- Joins shaft, magnet ring and propeller in a quadcopter's outrunner motor. Heights count from the motor's foot.
- Shaft: 2.02 mm collar, pressed in from 11.3 to 13.5 mm; a 2.7 mm flange below it is the stop.
- Steel ring: bore 13.2 mm, outside 14.2 mm, top edge at 11.4 mm.
- Twelve magnets inside the ring, each 24 degrees wide, tops at 9.9 mm; they need even spacing while their glue sets.
- Propeller: 9 mm hub, 5 mm high, standing at 13.5 mm; two M2 x 7 screws 5 mm apart.
- Winding below: up to 10.5 mm, out to a radius of about 5 mm. It needs cooling air.
- Loads: 2.3 N upward and 20 mN m, at tens of thousands of rpm.
- 8,000 a year.

At this speed the shaft seat and the ring's spigot must run true to each other, so both are turned in one chucking, from aluminium 6061-T6. Milling then opens the top.

The spigot is 13.23 mm across, a 0.03 mm press in the ring, and a 0.5 mm lip stops the ring. The torque asks only about 3 N at that radius (20 mN m / 6.6 mm). Below the spigot, twelve ribs 0.6 mm high space the magnets, with a quarter of a degree to spare at each side.

The middle is 2.2 mm thick, and the propeller screws use 2 mm of it. There are four M2 threads, a pair more than the propeller uses.

Four spokes, 4.2 mm wide, run to the rim, each with a 1.4 mm slot. The windows between them let air through to the winding and save mass on the fastest part.

The part in build123d (millimetres):

```python
"""Bell top."""

import math
from build123d import *

M2 = 2
MOTOR_D = 14.2
LEAD_IN = 0.1
RING_Z, RING_H, RING_BORE = 3.2, 8.2, 13.2
POLES = 12
MAGNET_ARC = 24
RIB_H, RIB_PLAY = 0.6, 0.25  # ribs on the bell's spigot space the magnets, with so many degrees to spare at each side
LIP_Z = RING_Z + RING_H
LIP_H, BELL_TOP, CROWN_D, SPOKE_END_D = 0.5, 13.5, 10, 13.8
RING_PRESS = 0.03
SPIGOT_D, SPIGOT_H, SPIGOT_BORE, BELL_UNDER = RING_BORE + RING_PRESS, 1.5, 12, 11.3
SPOKE_W, SPOKE_SLOT, SPOKE_SLOT_FROM, VENT_D, VENT_APEX_R, VENT_CORNER_R = 4.2, 1.4, 4.3, 11.8, 1.5, 0.55
PROP_PCD = 5
COLLAR_D = 2  # the shaft's seat in the bell is as large as the smallest reamer


def cos(degrees):
    return math.cos(math.radians(degrees))


def sin(degrees):
    return math.sin(math.radians(degrees))


ON_BASE = (Align.CENTER, Align.CENTER, Align.MIN)


def rounded_outline(corners):
    """A flat shape through corners (x, y, radius)."""
    points, bends = [Vector(x, y) for x, y, _ in corners], []
    for k, (corner, (_, _, radius)) in enumerate(zip(points, corners)):
        back, on = ((points[(k + step) % len(points)] - corner).normalized() for step in (-1, 1))
        leg = radius / math.tan(math.acos(back.dot(on)) / 2)
        bends.append((corner + back * leg, corner + on * leg, -back, radius))
    with BuildSketch(mode=Mode.PRIVATE) as shape:
        with BuildLine():
            for (start, end, way, radius), following in zip(bends, bends[1:] + bends[:1]):
                if radius:
                    TangentArc(start, end, tangent=way)
                Line(end, following[0])
        make_face()
    face = shape.sketch.face()
    return face if face.normal_at().Z > 0 else -face


def bell_openings():
    """The four gaps between the double spokes, and the slot in each: open outward, as they are above the lip."""
    edge, far = SPOKE_W / 2, MOTOR_D
    gap = rounded_outline([(edge, edge, VENT_APEX_R), (far, edge, 0), (far, far, 0), (edge, far, 0)])
    with BuildSketch(mode=Mode.PRIVATE) as openings:
        with PolarLocations(0, 4):
            add(gap)
        with PolarLocations(SPOKE_SLOT_FROM + far / 4, 4):
            SlotOverall(far / 2, SPOKE_SLOT)
    return openings.sketch


def bell_vents():
    """The same openings inside the rim, where they go right through."""
    openings = bell_openings()
    with BuildSketch(mode=Mode.PRIVATE) as vents:
        add(openings)
        Circle(VENT_D / 2, mode=Mode.INTERSECT)
        fillet([v for v in vents.vertices() if abs(Vector(v).length - VENT_D / 2) < 0.01 and min(abs(v.X), abs(v.Y)) > 0.01], VENT_CORNER_R)
    return vents.sketch


def magnet_pocket():
    """Between two ribs of the spigot; its magnet begins on +x."""
    near, far, first, last = SPIGOT_BORE / 2 - 1.5, SPIGOT_D / 2 + 1.5, -RIB_PLAY, MAGNET_ARC + RIB_PLAY
    return rounded_outline([(radius * cos(angle), radius * sin(angle), 0) for radius, angle in ((near, first), (far, first), (far, last), (near, last))])


seat, spigot, rim, spigot_end = COLLAR_D / 2, SPIGOT_D / 2, MOTOR_D / 2, LIP_Z - SPIGOT_H - RIB_H
openings, vents, pocket = bell_openings(), bell_vents(), magnet_pocket()
with BuildPart() as bell:
    with BuildSketch(Plane.XZ):
        Polygon((seat + LEAD_IN, BELL_UNDER), (SPIGOT_BORE / 2, BELL_UNDER), (SPIGOT_BORE / 2, spigot_end), (spigot - LEAD_IN, spigot_end), (spigot, spigot_end + 2 * LEAD_IN),
                (spigot, LIP_Z), (rim, LIP_Z), (rim, LIP_Z + LIP_H), (SPOKE_END_D / 2, LIP_Z + LIP_H), (CROWN_D / 2, BELL_TOP), (seat, BELL_TOP), (seat, BELL_UNDER + LEAD_IN), align=None)
    revolve(axis=Axis.Z)
    extrude(Pos(0, 0, LIP_Z + LIP_H) * openings, amount=BELL_TOP, mode=Mode.SUBTRACT)
    extrude(vents, amount=BELL_TOP, mode=Mode.SUBTRACT)
    with BuildSketch(Plane.XY.offset(spigot_end)):
        with PolarLocations(0, POLES):
            add(pocket)
    extrude(amount=RIB_H, mode=Mode.SUBTRACT)
    with PolarLocations(PROP_PCD / 2, 4):
        Cylinder(M2 / 2, BELL_TOP, align=ON_BASE, mode=Mode.SUBTRACT)

result = bell.part
```
